Inside a toy robot's shoulder, this piece carries a small servo's torque to the arm's hub. Datum: the shoulder's axis, with x outward from the coupling's inner face, in mm.
- Servo: spline 3.9 across, 20 teeth, 0.25 deep, ending at x 2.75. Stall torque 0.06 N m; it has no centre screw.
- Gear case: a chamber 12.9 across round the coupling. Its outer wall begins at x 2.35 and has a bore of 10.6.
- Hub: its neck, 10.4 across, fills that bore from x 2.2 to 9.2. Inside it is 7 across with two flats 5.4 apart at the inner end, narrowing outward by 0.6° a side. Beyond x 9.2 the hub is 14 across, a shoulder just clear of the case's outer face.
- A 2 x 8 tapping screw comes from outside through the hub, and reaches 5.6 into the coupling.
- A child may pull the hand outward with 30 N, 53 mm from the shoulder's axis. The arm should have no noticeable lash, and turns all round.
- 200,000 a year.

A servo without a centre screw can't hold an arm on, so the case must. A collar, 12.6 mm across and 2.2 mm thick, is shut in the chamber and bears on the outer wall round the 10.6 mm bore. Along the axis, a 30 N pull would give less than 1 MPa there. But it comes at the hand and tilts the hub, until the hub's shoulder bears on the case at one side and the collar's edge at the other, 13 mm apart. At worst that edge takes 30 x (53 + 7) / 13 = 140 N. On a quarter of the ring, 9 mm², this is about 15 MPa, and the ABS case yields at about 40. The collar bends beside the shaft, on a section 10.5 mm wide and 2.2 mm thick with a lever of 2.3 mm: 38 MPa, where acetal yields at about 65. The collar also prises at the screw with up to 140 x 11 / 5 = 310 N; 3.5 mm of full thread in acetal shears at about π x 2 x 3.5 x 35 = 770 N. So all three hold, and none of the pull draws on the servo's shaft.

Torque goes in by a splined socket 2.9 mm deep and out by a 7 mm shaft with two flats. The shaft has the same 0.6° taper as the hub's bore, with 0.01 mm a side between them, so lash stays small and the mould gets its draft from the same slope. The screw's pilot hole runs the full 7 mm of the shaft.

The collar rubs on the case as the arm turns, hence acetal. It is injection-moulded, parted at the collar, and a pin forms the spline's socket.

CAD program (build123d, mm):

```python
"""Shoulder coupling. z runs outward along the shoulder's axis from the collar's inner face: it is the brief's x."""

import math
from build123d import *

DRAFT = 0.6
PLAY = 0.1
PILOT_D = 1.6
LEAD_IN = 0.3
SPLINE_TEETH = 20
SPLINE_DEPTH = 0.25
ARM_SERVO_H = 17
ARM_SERVO_CAP_H = 3
ARM_SPLINE_D, ARM_SPLINE_L = 3.9, 3  # 3.9 mm servo spline
CASE_WALL = 1.5
END_FLOAT = 0.15
HUB_NECK_L = 7
SHOULDER_HUB_X = 30.3
COUPLING_D, COUPLING_T, SHAFT_D, SHAFT_FLATS = 12.6, 2.2, 7, 5.4
COUPLING_X = SHOULDER_HUB_X - HUB_NECK_L - COUPLING_T
ARM_SERVO_X = CASE_WALL / 2 + PLAY + ARM_SERVO_H + ARM_SERVO_CAP_H
X = Vector(1, 0, 0)
Z = Vector(0, 0, 1)
SUB, KEEP = Mode.SUBTRACT, Mode.INTERSECT


def sin(degrees):
    return math.sin(math.radians(degrees))


def cos(degrees):
    return math.cos(math.radians(degrees))


def tan(degrees):
    return math.tan(math.radians(degrees))


def polar(r, degrees):
    return r * cos(degrees), r * sin(degrees)


def level(z):
    return Plane.XY.offset(z)


def rod(d, start, way, length, draft=0):
    """A cylinder, or a cone that narrows from its start by the draft."""
    plane = Plane(start, z_dir=way)
    if draft:
        return Solid.make_cone(d / 2, d / 2 - length * tan(draft), length, plane)
    return Solid.make_cylinder(d / 2, length, plane)


def prism(sketch, plane, length, draft=0):
    with BuildPart() as body:
        extrude(plane * sketch, length, dir=plane.z_dir, taper=draft)
    return body.part


def bore(d, start, way, length, draft=0):
    add(rod(d, start, way, length, draft), mode=SUB)


def pilot(mouth, way, depth):
    """The hole for a tapping screw, with its lead-in."""
    bore(PILOT_D + PLAY / 2, mouth, way, depth, DRAFT)
    bore(PILOT_D + 2 * LEAD_IN, mouth, way, LEAD_IN * 1.5, 45)


def flatted(grow=0):
    with BuildSketch() as outline:
        Circle(SHAFT_D / 2 + grow)
        Rectangle(2 * SHAFT_D, SHAFT_FLATS + 2 * grow, mode=KEEP)
    return outline.sketch


def servo_spline(d):
    return Face(Wire.make_polygon([polar(d / 2 - SPLINE_DEPTH * (k % 2), 180 * k / SPLINE_TEETH) for k in range(2 * SPLINE_TEETH)]))


def spline_socket(d, mouth, way, depth):
    """The socket for a servo's spline, with its lead-in."""
    add(prism(servo_spline(d + 0.04), Plane(mouth, x_dir=X, z_dir=way), depth), mode=SUB)
    bore(d + 2 * LEAD_IN, mouth, way, 2 * LEAD_IN, 45)


# It sits on the servo's spline, shut in the case; the hub's screw draws the hub's neck against the collar, which leaves 0.01 a side at the tapered flats
end = COUPLING_T + HUB_NECK_L
with BuildPart() as coupling:
    add(prism(flatted(-0.01), level(COUPLING_T), HUB_NECK_L, DRAFT))
    chamfer(coupling.edges().group_by(Axis.Z)[-1], LEAD_IN)
    add(rod(COUPLING_D, (0, 0, 0), Z, COUPLING_T))
    spline_socket(ARM_SPLINE_D, (0, 0, 0), Z, ARM_SERVO_X + ARM_SPLINE_L + END_FLOAT - COUPLING_X)
    pilot(Vector(0, 0, end), -Z, HUB_NECK_L)

result = coupling.part
```
